- A handler steadies and steers a walking robot by this grip on top of its torso.
- Datum: the top of the torso's roof plate, on the centre line; y points backward from the shoulder axis.
- Roof: 6 mm thick, with a 9 mm hole at x ±106, y −72. M8 screws come up from below and enter 14 mm.
- A domed cover lies over the roof, 20 mm high. It has a 24 mm hole round each foot, centred at y −69.
- Cameras stand in front of the feet, and their mount between them, out to x ±82.
- Nothing may rise more than 72 mm above the roof.
- Pull or push: 200 N.
- One for each robot, 10 a year; indoors, bare hands.

A rod bent in one piece has no joints to work loose and no edges for the hand. It is 18 mm thick, to take an M8 thread in each foot.

The legs rise 12 mm straight toward the cover's holes, then lean back by 75°. Leaning keeps the top at 66 mm, inside the limit, and brings the bar to y 19, almost over the shoulders, so an upward pull hardly tips the robot. The feet stay outside the camera mount. Between bar and dome 28 mm is left for fingers, and the straight grip is 158 mm long.

Centred at y −69, the cover's holes touch the legs: their front edge and the legs' front both lie at y −81. The roof's holes fix the feet, so the cover's designer is asked to move the cover's holes 2 mm forward, and no further, because the legs lean back: centred at y −71, they clear the legs by 2 mm in front and behind.

All bends have a 27 mm radius. The outside stretches by 9 / 27, a third, which hardened 6061 wouldn't survive. The rod is bent annealed, then solution-treated, quenched and aged to T6.

A 200 N upward pull bends each foot with 100 N × 91 mm = 9 N m. Round the threaded hole that is 16 MPa.

The part in build123d (millimetres):

```python
"""Handle. The top of the roof, the brief's datum, lies at z = 530 here."""

from dataclasses import dataclass, replace
from functools import cache
from build123d import *

Y = Vector(0, 1, 0)
Z = Vector(0, 0, 1)
ORIGIN = Vector(0, 0, 0)
PITCH = {2: 0.4, 2.5: 0.45, 3: 0.5, 4: 0.7, 5: 0.8, 6: 1, 8: 1.25}
CLEARANCE = {2: 2.4, 2.5: 2.9, 3: 3.4, 4: 4.5, 5: 5.5, 6: 6.6, 8: 9}
COUNTERBORE = {2: 4.4, 2.5: 5.2, 3: 6.5, 4: 8.2, 5: 9.5, 6: 11, 8: 14.5}


def outline(*corners):
    """A face in XY through corners (x, y) or (x, y, radius)."""
    face = Face(Wire.make_polygon([c[:2] for c in corners]))
    for x, y, radius in (c for c in corners if len(c) > 2):
        face = face.fillet_2d(radius, [face.vertices().sort_by_distance((x, y, 0))[0]])
    return face if face.normal_at().Z > 0 else -face


def disc(d, x=0, y=0):
    return Face(Wire.make_circle(d / 2, Plane((x, y, 0))))


def grid(xs, ys, zs):
    return tuple(Vector(x, y, z) for x in xs for y in ys for z in zs)


def holes(points, way, *steps, lead=0):
    """Stepped holes into a face that looks along way; each step is (diameter, depth from the face)."""
    corners, top = [(0, 0)], 0
    for d, depth in steps:
        corners += [(d / 2 + lead, 0), (d / 2, -lead)] if lead and not top else [(d / 2, -top)]
        corners.append((d / 2, -depth))
        top = depth
    cutter = Solid.revolve(Plane.XZ * outline(*corners, (0, -top)), 360, Axis.Z)
    add([Plane(p, z_dir=way).location * cutter for p in points], mode=Mode.SUBTRACT)


def thread_depth(m, engaged):
    return round(engaged + 1.5 * PITCH[m] + 0.15, 1)


def tapped(points, way, m, engaged):
    """Blind tapped holes for screws that enter by engaged."""
    thread = thread_depth(m, engaged)
    holes(points, way, (m, thread), (m - PITCH[m], thread + 2 * PITCH[m]))


@dataclass(frozen=True)
class Bolts:
    """A pattern of cap screws: points on the tapped face, the way to the heads, thread, grip and length."""

    points: tuple
    way: Vector
    m: float
    grip: float
    length: float

    def above(self, height):
        return [p + self.way * height for p in self.points]

    def moved(self, at):
        plane = Plane(at)
        return replace(self, points=tuple(plane.from_local_coords(p) for p in self.points), way=plane.from_local_coords(self.way) - plane.origin)

    def clear(self, sunk=0):
        """Clearance holes along the grip, under counterbores of that depth."""
        counterbore = [(COUNTERBORE[self.m], sunk)] if sunk else []
        holes(self.above(self.grip + sunk), self.way, *counterbore, (CLEARANCE[self.m], self.grip + sunk))

    def tap(self, through=0):
        if through:
            holes(self.points, self.way, (self.m, through))
        else:
            tapped(self.points, self.way, self.m, self.length - self.grip)

    def threads(self, depth=0):
        """The tapped holes of a bought unit."""
        depth = depth or self.length - self.grip + 2 * PITCH[self.m]
        return [{"male": False, "d": self.m, "pitch": PITCH[self.m], "from": list(p), "to": list(p - self.way * depth)} for p in self.points]


FRAME_TOP = 524
ROOF_T = 6
ROOF_TOP = FRAME_TOP + ROOF_T
HANDLE_D, HANDLE_X, HANDLE_Y, HANDLE_BEND = 18, 106, -72, 27
HANDLE_RISE, HANDLE_ANGLE, HANDLE_RUN = 4, 75, 46
HANDLE_BOLTS = Bolts(grid((-HANDLE_X, HANDLE_X), (HANDLE_Y,), (ROOF_TOP,)), -Z, 8, ROOF_T, 20)


def handle_bends():
    """The handle from foot to foot: (straight, turn about the rod, bend) for each bend."""
    across_top = 2 * (HANDLE_X - HANDLE_BEND)
    return [(HANDLE_RISE + 8, 0, HANDLE_ANGLE), (HANDLE_RUN, -90, 90), (across_top, 0, 90), (HANDLE_RUN, 90, HANDLE_ANGLE), (HANDLE_RISE + 8, 0, 0)]


@cache
def make_handle():
    with BuildPart() as handle:
        at, heading, toward, path = Vector(HANDLE_X, HANDLE_Y, ROOF_TOP), Z, Y, []
        for straight, turn, bend in handle_bends():
            path.append(Edge.make_line(at, at := at + heading * straight))
            if bend:
                toward = toward.rotate(Axis(ORIGIN, heading), -turn)
                centre, pivot = at + toward * HANDLE_BEND, Axis(ORIGIN, heading.cross(toward))
                path.append(Edge.make_three_point_arc(at, centre - toward.rotate(pivot, bend / 2) * HANDLE_BEND, at := centre - toward.rotate(pivot, bend) * HANDLE_BEND))
                heading, toward = heading.rotate(pivot, bend), toward.rotate(pivot, bend)
        sweep(Plane.XY.offset(ROOF_TOP) * disc(HANDLE_D, HANDLE_X, HANDLE_Y), Wire(path))
        HANDLE_BOLTS.tap()
    return handle.part


result = make_handle()
```
